- Leads SF6 from the last pole's tee to the block that carries the density monitor and the fill valve.
- Datum: the tee's centre. The line runs level and straight to the block's face, 395 mm away.
- Tee end: a cutting-ring socket for 10 mm pipe, 12 mm deep, with its floor 16 mm from the datum.
- Block end: a union for the same pipe, also 12 mm deep, with its floor 14 mm short of the block's face.
- Support: one rubber-lined clip, 12 mm wide, 247 mm from the datum.
- Gas: 0.45 MPa gauge. The whole breaker may lose less than 0.5 % a year. The smallest bore in the fittings is 6 mm.
- Inside a ventilated steel enclosure, −25 to +40 °C.
- One per breaker, 200 a year.

Both sockets lie on one line, so this is a straight length of drawn copper tube, sawn square, with no bend and no joint of its own that could leak.

It is 365 mm long (395 − 16 − 14), so it reaches the floor of both sockets and each cutting ring has the full 12 mm of pipe to hold.

The tube is 10 mm outside with a wall of 1 mm. The gas hardly loads it: 0.45 MPa × 8 / (2 × 1) gives 1.8 MPa. The wall is there for the grip of the cutting rings. The bore of 8 mm is wider than the 6 mm in the fittings, but the pipe is longer. In the slow flow of evacuation the resistance goes with length / bore⁴, so its 365 mm resist like 365 × (6 / 8)⁴ = 115 mm of 6 mm bore, more than any one fitting. At a mean pressure of 1 mbar it still passes about 1.5 litres of air a second, and the three poles hold 48 litres, so it adds minutes to evacuation, not hours. Filling, with several bar to drive it, is hardly slowed.

CAD program (build123d, mm):

```python
"""Monitor pipe. Z runs along the level pipe toward the block; Z = 0 is its end in the tee, 16 from the tee's centre."""

from build123d import *

POLE_PITCH = 725
POLE_X = (-POLE_PITCH, 0, POLE_PITCH)
PIPE_D = 10
PIPE_BORE = 8
PIPE_SOCKET = 12
GAS_PORT_X = -60
UNION_H = 26
TEE_ARM = 28
GAS_BLOCK_X = 1060
CUT = Mode.SUBTRACT
CENTRE = [(0, 0)]


def boss(diameter, start, end, at=CENTRE, plane=Plane.XY, mode=Mode.ADD):
    with BuildSketch(plane.offset(start)) as sketch, Locations(*at):
        Circle(diameter / 2)
    extrude(sketch.sketch, end - start, dir=plane.z_dir, mode=mode)


def bore(diameter, start, end, at=CENTRE, plane=Plane.XY):
    boss(diameter, start, end, at, plane, CUT)


PIPE_START = TEE_ARM - PIPE_SOCKET
inside = PIPE_BORE
outside = PIPE_D
length = GAS_BLOCK_X - UNION_H + PIPE_SOCKET - (POLE_X[2] + GAS_PORT_X + PIPE_START)
edge = 0

with BuildPart() as piece:
    boss(outside, 0, length)
    bore(inside, 0, length)
    if edge:
        chamfer(piece.edges().filter_by(GeomType.CIRCLE), edge)

result = piece.part
```
